This part joins a ball nut to the hollow rod of an electric cylinder and carries the shoes that stop both from turning.

Datum: its rear face, on the axis.

- Ball nut: 24 mm diameter for 30 mm, then an M20 x 1 nose to 40 mm. The rod's M20 x 1 thread follows and butts on the nose.
- Tube: bore 46 mm, with four round ribs of 4 mm radius, centred 21.5 mm off the axis.
- Four shoes, 30 x 12.9 mm with corners of 3 mm radius, centred at 20 mm. Their undersides lie 15.8 mm off the axis, within 0.015 mm. Each has a press peg 3.09 mm thick and 2.2 mm long.
- Ring magnet: 28.1 x 33 x 4 mm, ahead of the shoes.
- Rubber stops 100 mm apart; stroke 50 mm.
- Loads: 560 N along the axis, 1.2 N m reversing, 179 N sideways on a shoe.
- 3,000 a year.

Stops 100 mm apart and a stroke of 50 mm leave a piston 50 mm long. It is turned from aluminium 6061-T6, which keeps the moving mass low and holds the nut's seat true to the outside in one chucking.

The rear bore takes the nut's 24 mm body. One M20 x 1 thread runs through the rest and holds both nut and rod, so a push passes straight from rod to nose. Both threads are bonded, because the torque reverses.

The body is 44 mm across and clears the tube by 1 mm. Four ways, 10 mm wide, clear the ribs. In each, a pocket of 30.3 x 13.1 mm is milled to the 15.8 mm floor, leaving 3.8 mm over the nut. The peg's hole is 2.8 mm deep: the 2.2 mm peg stays off its floor, and 1 mm of metal remains.

A neck of 28 mm carries the ring magnet and meets the front stop.

The part in FreeCAD (millimetres):

```python
"""Piston."""

import FreeCAD as App
import Part
from FreeCAD import Vector

LEAD_IN = 0.5
NUT_D = 24
NUT_LONG = 30
PISTON_D = 44
PISTON_BODY = 40
NECK_D = 28
PISTON_LONG = 50
RIB_WAY, RIB_WAY_AT = 10, 17
SHOE = (30, 12.9, 5.4)
SHOE_R = 3
SHOE_AT = 15.8
SHOE_PEG = (3, 2.2)
PEG_HOLE = 2.8
POCKET = (SHOE[0] + 0.3, SHOE[1] + 0.2)
ROD_D = 20


def cut_corners(points):
    """Points in the XZ plane along a turned outline given as (diameter, z) or (diameter, z, chamfer)."""
    spots, out = [Vector(p[0] / 2, 0, p[1]) for p in points], []
    for k, (p, here) in enumerate(zip(points, spots)):
        beside = (spots[k - 1], spots[(k + 1) % len(spots)])
        out += [here + (q - here).normalize() * p[2] for q in beside] if len(p) > 2 else [here]
    return out


def half_section(points):
    """The face that is revolved about z."""
    corners = cut_corners(points)
    return Part.Face(Part.makePolygon(corners + [corners[0]]))


PISTON_OUT = [(PISTON_D, 0, 1), (PISTON_D, PISTON_BODY, 1), (NECK_D, PISTON_BODY), (NECK_D, PISTON_LONG, LEAD_IN)]
PISTON_IN = [(ROD_D, PISTON_LONG), (ROD_D, NUT_LONG), (NUT_D, NUT_LONG), (NUT_D, 0, LEAD_IN)]

p = half_section(PISTON_OUT + PISTON_IN).revolve(Vector(0, 0, 0), Vector(0, 0, 1), 360)

rib_way = Part.makeBox(PISTON_D / 2, RIB_WAY, PISTON_BODY, Vector(RIB_WAY_AT, -RIB_WAY / 2, 0))

pocket = Part.makeBox(
    PISTON_D / 2, POCKET[1], POCKET[0],
    Vector(SHOE_AT, -POCKET[1] / 2, (PISTON_BODY - POCKET[0]) / 2),
)
corners = [e for e in pocket.Edges if e.BoundBox.YLength < 0.01 and e.BoundBox.ZLength < 0.01]
pocket = pocket.makeFillet(SHOE_R, corners)

peg_hole = Part.makeCylinder(
    SHOE_PEG[0] / 2, PEG_HOLE, Vector(SHOE_AT - PEG_HOLE, 0, PISTON_BODY / 2), Vector(1, 0, 0)
)

for angle in (0, 90, 180, 270):
    for tool in (rib_way, pocket, peg_hole):
        p = p.cut(tool.rotated(Vector(0, 0, 0), Vector(0, 0, 1), angle))

result = p.removeSplitter()
Part.show(result)
```
